Four AA cells power the robot, and they need a holder on its top deck. Pupils change them without tools, and the cells must stay put when the robot is picked up.

Datum is the holder's middle, on the deck's top face. Two M3 countersunk screws come down on the centre line, 12.5 mm ahead and behind. The controller's edge is 32.6 mm ahead, the deck ends 31.9 mm behind, and screw heads 5.6 mm wide stand 34 mm to each side near the rear.

The cells are 14.3 mm thick and 50.3 mm long (at most 0.2 mm more each way), side by side, alternately turned. Contacts are riveted through the end walls on each cell's axis with 3 mm eyelets; together they take 4.95 mm of length with a cell in. Each spring pushes with 7.5 N. Two 1.9 mm lead cores leave to the rear at the outer cells and may get tugged. We make 3,000 a year.

Cells and contacts add up to 55.25 mm between the end walls, and cells at 14.8 mm pitch make the tray 62 mm wide, just inside the deck's screw heads. It is moulded in ABS.

The springs push each end wall with 4 × 7.5 = 30 N, 7.2 mm above the floor. With walls 1.8 mm thick that is 216 / 33.5 = 6.4 MPa, low enough for a load that never goes away.

The side walls stop at the cells' axes, with a dip in the middle for a finger. Four lips curl over the outer cells; windows in the floor below them let the mould form their undersides without slides. Low saddles carry the cells; the inner two are held down only by the grip of their springs.

The screws lie in the valley between the two middle cells, in raised, countersunk pads that the cells clear. On the rear wall two sleeves with 1.7 mm bores pinch the lead's cores and so take part of a tug off the soldered joints.

The model, in FreeCAD:

```python
"""Battery holder."""

import math

import FreeCAD as App
import Part
from FreeCAD import Vector

SIDES = (1, -1)  # left, right
DRAFT = 1.0
FINE_DRAFT = 0.6
LEAD_IN = 0.3  # chamfer at the mouth of a bore
M3_CLEAR = 3.4
SUNK_M3 = 6.7  # ISO 10642 head
CELL_LONG, CELL_PITCH = 50.3, 14.8  # IEC LR6 (AA)
CELL_X = [(k - 1.5) * CELL_PITCH for k in range(4)]
TRAY_W = 62.0
TRAY_H = 16.0
TRAY_WALL = 1.4
TRAY_CORNER = 6.0
CELL_Z = TRAY_WALL + 7.2
CELL_ROOM = TRAY_W / 2 - TRAY_WALL - CELL_X[-1]
END_WALL, END_EDGE, END_RIB = 1.8, 0.5, (1.1, 1.6, 3.0)  # thickness, edge radius; a rib's width, depth and sloping top
LINK_T = 0.2
TAG_DROP = 5.4
LEAD_BOSS, LEAD_PINCH = (4.2, 2.4), 0.2  # a sleeve on the rear wall grips each core of the lead
EYELET_HOLE = 3.1
EYELET_RECESS = (5.8, 0.3)
EYELET_HEAD = (4.4, 0.75)
SPRING_WIRE = 0.6
SPRING_FITTED = 3.8
TRAY_ROOM = CELL_LONG + SPRING_FITTED + EYELET_HEAD[1] + 2 * LINK_T
TRAY_LONG = TRAY_ROOM + 2 * END_WALL
CELL_WAYS = (-1, 1, -1, 1)  # where each cell's plus points along y; every spring hangs on an eyelet of its own
CONTACTS = [(x, end, end != way) for end in (-1, 1) for x, way in zip(CELL_X, CELL_WAYS)]  # x, the end wall, and whether it has a spring
TAGS = [CELL_X[-1], CELL_X[0]]  # plus and minus, on the rear wall
LIP_Y, LIP_ANGLE, LIP_WINDOW, SHUT_OFF = (8.0, 25.0), 50, 3.1, 3.5
SADDLE_Y, SADDLE_Z, SADDLE_T = 6.0, 4.6, 1.2
TRAY_SCREW_Y, TRAY_PAD = 12.5, (8.4, 0.9)
BATTERY_LEAD_D = 1.9


def slope(angle):
    return math.tan(math.radians(angle))


def prism(points, way):
    """A closed polygon, extruded along a vector."""
    return Part.Face(Part.makePolygon(points + points[:1])).extrude(way)


def rectangle(wide, long, z, x=0.0, y=0.0):
    """A level rectangular wire, centred on (x, y)."""
    corners = [Vector(x + i * wide / 2, y + j * long / 2, z) for i, j in ((-1, -1), (1, -1), (1, 1), (-1, 1))]
    return Part.makePolygon(corners + corners[:1])


def drafted(wide, long, z, height, angle):
    """A block on a rectangle at z, up or down by height, its sides drawn in by the draft angle."""
    inset = 2 * abs(height) * slope(angle)
    return Part.makeLoft([rectangle(wide, long, z), rectangle(wide - inset, long - inset, z + height)], True, True)


def lip_window():
    """The room under one side lip, down through the floor, where the mould reaches the lip's underside."""
    wall, lean = CELL_X[-1] + CELL_ROOM, CELL_Z * slope(SHUT_OFF)
    wires = []
    for z, out, more in ((0, CELL_Z * slope(FINE_DRAFT), lean), (CELL_Z, 0, 0)):
        wide = LIP_WINDOW + out + more
        wires.append(rectangle(wide, LIP_Y[1] - LIP_Y[0] + 2 * more, z, wall + out - wide / 2, sum(LIP_Y) / 2))
    return Part.makeLoft(wires, True, True)


def lip_side():
    side = prism([
        Vector(0, LIP_Y[0], CELL_Z),
        Vector(0, LIP_Y[1], CELL_Z),
        Vector(0, LIP_Y[1] - 0.5, TRAY_H - 0.8),
        Vector(0, LIP_Y[0] + 0.5, TRAY_H - 0.8),
    ], Vector(TRAY_W, 0, 0))
    return side.makeFillet(2.5, [e for e in side.Edges if e.BoundBox.XLength > 1 and e.CenterOfMass.z > CELL_Z + 1])


def side_lip():
    """A lip that curls over the outer cell."""
    def at(radius, angle):
        return Vector(CELL_X[-1] + radius * math.cos(angle), 0, CELL_Z + radius * math.sin(angle))

    inner, outer = CELL_ROOM, CELL_ROOM + TRAY_WALL
    inner_end = math.radians(LIP_ANGLE)
    outer_end = math.acos(inner * math.cos(inner_end) / outer)
    profile = Part.Wire([
        Part.makeLine(at(inner, 0), at(outer, 0)),
        Part.Arc(at(outer, 0), at(outer, outer_end / 2), at(outer, outer_end)).toShape(),
        Part.makeLine(at(outer, outer_end), at(inner, inner_end)),
        Part.Arc(at(inner, inner_end), at(inner, inner_end / 2), at(inner, 0)).toShape(),
    ])
    return Part.Face(profile).extrude(Vector(0, TRAY_LONG / 2, 0)).common(lip_side())


def finger_notch():
    """The dip in a side wall between its two lips."""
    wide, high = 2 * LIP_Y[0] - 1, 5.0
    notch = Part.makeBox(2 * TRAY_W, wide, high, Vector(-TRAY_W, -wide / 2, CELL_Z - high / 2))
    return notch.makeFillet(2.4, [e for e in notch.Edges if e.BoundBox.XLength > TRAY_W])


def eyelet_seat(x, end, sprung):
    """The hole through an end wall, and the recess for the rolled end: deeper by the wire where the eyelet also clamps a spring."""
    wide, deep = EYELET_RECESS
    outside, inward = Vector(x, end * TRAY_LONG / 2, CELL_Z), Vector(0, -end, 0)
    hole = Part.makeCylinder(EYELET_HOLE / 2, 2 * END_WALL, outside, inward)
    return hole.fuse(Part.makeCone(wide / 2 + 0.1, wide / 2, deep + sprung * SPRING_WIRE, outside, inward))


def lead_way(x):
    """The bore through the rear wall and its sleeve, behind a tag's solder hole."""
    bore, long = BATTERY_LEAD_D - LEAD_PINCH, END_WALL + LEAD_BOSS[1]
    mouth, inward = Vector(x, TRAY_LONG / 2 + LEAD_BOSS[1], CELL_Z - TAG_DROP), Vector(0, -1, 0)
    way = Part.makeCylinder(bore / 2, 2 * long, mouth, inward)
    return way.fuse(Part.makeCone(bore / 2 + LEAD_IN, bore / 2 - LEAD_IN, 2 * LEAD_IN, mouth, inward))


def four_ways(shape):
    """The shape and its mirror images, front and rear, left and right."""
    pair = [shape, shape.mirror(Vector(0, 0, 0), Vector(0, 1, 0))]
    return pair + [p.mirror(Vector(0, 0, 0), Vector(1, 0, 0)) for p in pair]


def make_battery_holder():
    half, lean = TRAY_W / 2, slope(FINE_DRAFT)

    saddle = drafted(TRAY_W - TRAY_WALL, SADDLE_T, TRAY_WALL, SADDLE_Z - TRAY_WALL, DRAFT)
    saddle = saddle.cut([
        Part.makeCylinder(CELL_Z - TRAY_WALL - 0.02, 2 * SADDLE_T, Vector(x, -SADDLE_T, CELL_Z), Vector(0, 1, 0))
        for x in CELL_X
    ])

    wide, deep, top = END_RIB
    rib = drafted(wide + 2 * TRAY_H * lean, 2 * deep, TRAY_WALL, TRAY_H - TRAY_WALL, FINE_DRAFT)
    rib = rib.common(prism([
        Vector(-wide, -deep, 0),
        Vector(-wide, deep, 0),
        Vector(-wide, deep, TRAY_H - top),
        Vector(-wide, 0, TRAY_H - 0.4),
        Vector(-wide, -deep, TRAY_H - top),
    ], Vector(2 * wide, 0, 0)))

    front = -TRAY_LONG / 2
    tray = prism([
        Vector(CELL_Z * lean - half, front, 0),
        Vector(half - CELL_Z * lean, front, 0),
        Vector(half, front, CELL_Z),
        Vector(half - 0.2, front, TRAY_H),
        Vector(0.2 - half, front, TRAY_H),
        Vector(-half, front, CELL_Z),
    ], Vector(0, TRAY_LONG, 0))
    tray = tray.makeFillet(TRAY_CORNER, [e for e in tray.Edges if e.BoundBox.YLength > 1 and e.CenterOfMass.z > TRAY_H - 0.1])
    tray = tray.makeFillet(END_EDGE, [e for e in tray.Edges if abs(e.CenterOfMass.y) > 1 and e.CenterOfMass.z > 1])
    tray = tray.cut(drafted(TRAY_W - 2 * TRAY_WALL, TRAY_ROOM, CELL_Z, TRAY_WALL - CELL_Z, FINE_DRAFT))
    tray = tray.cut(drafted(2 * TRAY_W, TRAY_ROOM, CELL_Z, TRAY_H, -FINE_DRAFT))
    tray = tray.cut(finger_notch())
    tray = tray.fuse([saddle.translated(Vector(0, s * SADDLE_Y, 0)) for s in SIDES]).removeSplitter()
    tray = tray.cut(four_ways(lip_window()))
    tray = tray.fuse(four_ways(side_lip())).removeSplitter()

    # ribs between the cells; none where a link crosses
    ribs = [(0, -TRAY_ROOM / 2)] + [(s * CELL_PITCH, TRAY_ROOM / 2) for s in SIDES]
    tray = tray.fuse([rib.translated(Vector(x, y, 0)) for x, y in ribs]).removeSplitter()

    # sleeves for the lead
    tray = tray.fuse([
        Part.makeCone(LEAD_BOSS[0] / 2, LEAD_BOSS[0] / 2 - 0.1, LEAD_BOSS[1],
                      Vector(x, TRAY_LONG / 2, CELL_Z - TAG_DROP), Vector(0, 1, 0))
        for x in TAGS
    ]).removeSplitter()
    tray = tray.cut([eyelet_seat(x, end, sprung) for x, end, sprung in CONTACTS] + [lead_way(x) for x in TAGS])

    tray = tray.fuse([
        Part.makeCone(TRAY_PAD[0] / 2, TRAY_PAD[0] / 2 - 0.5, TRAY_PAD[1], Vector(0, s * TRAY_SCREW_Y, TRAY_WALL))
        for s in SIDES
    ]).removeSplitter()
    down = Vector(0, 0, -1)
    for s in SIDES:
        head = Vector(0, s * TRAY_SCREW_Y, TRAY_WALL + TRAY_PAD[1])
        hole = Part.makeCylinder(M3_CLEAR / 2, TRAY_H, head, down)
        tray = tray.cut(hole.fuse(Part.makeCone(SUNK_M3 / 2, 0, SUNK_M3 / 2, head, down)))
    return tray.removeSplitter()


result = make_battery_holder()
Part.show(result)
```
